A robot's harness, Ø33 and made of fifteen cables and hoses, rises through a fixed steel sleeve on the base axis and twists ±160° there. Design the guide that keeps it off the steel. Measured from the sleeve's top end, the sleeve's bore is Ø54 and runs 163 mm down. Its outside is Ø60, coned to Ø58 over the top 3 mm. A Ø60 lip seal is lowered blind over this end, and needs a lead-in that starts at Ø56. A turning ledge passes 5 mm above the sleeve. Just over it the lines are spread to Ø44. The place is dry, and 300 guides are needed a year.

The lines rub and twist, so the guide has to be slippery and free of edges. Acetal turned from tube does this without grease.

The Ø47 bore clears the spread lines by 1.5 mm all round. The wall is 3.3 mm. At the bottom the liner comes 8 mm out of the sleeve and opens in a bell mouth, so that cables bending away touch plastic and not the steel edge.

Only the top 20 mm is a press fit, at Ø54.09. The rest is Ø53.6 and slides in freely, which keeps the pressing force low on a part 173.5 mm long.

A Ø58 collar stops the liner on the sleeve's end. It tapers to Ø56 and so carries the sleeve's cone on to the diameter at which the seal's lip can start. It stands 2.5 mm high, half of the room under the turning ledge.

The part in CadQuery (millimetres):

```python
"""J1 liner. z = 0 is the underside of the robot's base; the sleeve's top end lies at z = 289."""

import cadquery as cq

BIG_TIGHT = 0.09

J1_SLEEVE_D = 60
DECK_UNDER = 125

SLEEVE_BORE, SLEEVE_TOP, LINER_BORE, LINER_END, LINER_TOP = 54, 289, 47, DECK_UNDER - 7, 291.5
SLEEVE_END_D = J1_SLEEVE_D - 2
LINER_END_D = J1_SLEEVE_D - 4
LEAD_IN = 0.4

# section corners (diameter, level)
J1_LINER = [
    (LINER_BORE, LINER_END + 6),  # its bell mouth keeps the cables off the steel
    (LINER_BORE + 1.4, LINER_END + 2),
    (LINER_BORE + 4.5, LINER_END),
    (SLEEVE_BORE - 0.4 - 2 * LEAD_IN, LINER_END),
    (SLEEVE_BORE - 0.4, LINER_END + LEAD_IN),
    (SLEEVE_BORE - 0.4, SLEEVE_TOP - 21),
    (SLEEVE_BORE + BIG_TIGHT, SLEEVE_TOP - 20),
    (SLEEVE_BORE + BIG_TIGHT, SLEEVE_TOP),
    (SLEEVE_END_D, SLEEVE_TOP),
    (SLEEVE_END_D, SLEEVE_TOP + 0.7),
    (LINER_END_D, LINER_TOP),
    (LINER_BORE + 2 * LEAD_IN, LINER_TOP),
    (LINER_BORE, LINER_TOP - LEAD_IN),
]

result = (
    cq.Workplane("XZ")
    .polyline([(d / 2, z) for d, z in J1_LINER])
    .close()
    .revolve(360, (0, 0, 0), (0, 1, 0))
)
```
